The lid catch of a laboratory instrument is a rocker with two hooks, and it swings on this part. The rocker runs on two plastic bushes of 8 mm bore, each centred about 43 mm from the lid's middle. The part spans the inside of a steel frame, 184 mm wide, and an M4 button screw, 8 mm long, holds it through each side. When the lid presses on its tubes, each hook pulls with 28 N. The lid's front rises as this part sags, and the seal below it is squeezed by only 1.2 mm. It works in humid air without care, through about 7° at each opening. The order is for 800 a year.

With supports 184 mm apart and the hooks well inside them, stiffness matters more than strength. The bushes ask for 8 mm, and that turns out to be enough. Each hook's 28 N acts some 48 mm from its support, so the bending is 1,340 N mm and the stress 27 MPa. Treated as simply supported, the rod sags about 0.13 mm in the middle. A 5 mm rod would sag almost 0.9 mm.

The length equals the frame's inside width, so the end screws clamp the frame's sides against the rod and hold them at their distance. Each end is tapped M4, 8.5 mm deep, which is more than the screw can reach.

I turn it from stainless 303 bar, which gives the bushes a surface that will not rust. The ends are chamfered 0.3 mm so that the rod slides through the bushes without scraping them.

The model, in FreeCAD:

```python
"""Latch rod."""

import FreeCAD as App
import Part
from FreeCAD import Vector

EDGE = 0.3  # chamfer on the turned ends
ROD_D = 8
CARRIER_Y = 92
SIDES = (-1, 1)


def tapped(d, face, way, depths):
    """Blind tapped hole from that face, going the given way."""
    core = {3: 2.5, 4: 3.3}[d]
    start = Vector(0, 0, face)
    axis = Vector(0, 0, way)
    return [Part.makeCylinder(d / 2, depths[0], start, axis), Part.makeCylinder(core / 2, depths[1], start, axis)]


ROD_TAP = (8.5, 11)
half = CARRIER_Y

bar = Part.makeCylinder(ROD_D / 2, 2 * half, Vector(0, 0, -half))
bar = bar.makeChamfer(EDGE, [e for e in bar.Edges if isinstance(e.Curve, Part.Circle)])
for s in SIDES:
    for bore in tapped(4, s * half, -s, ROD_TAP):
        bar = bar.cut(bore)

result = bar.removeSplitter()
Part.show(result)
```
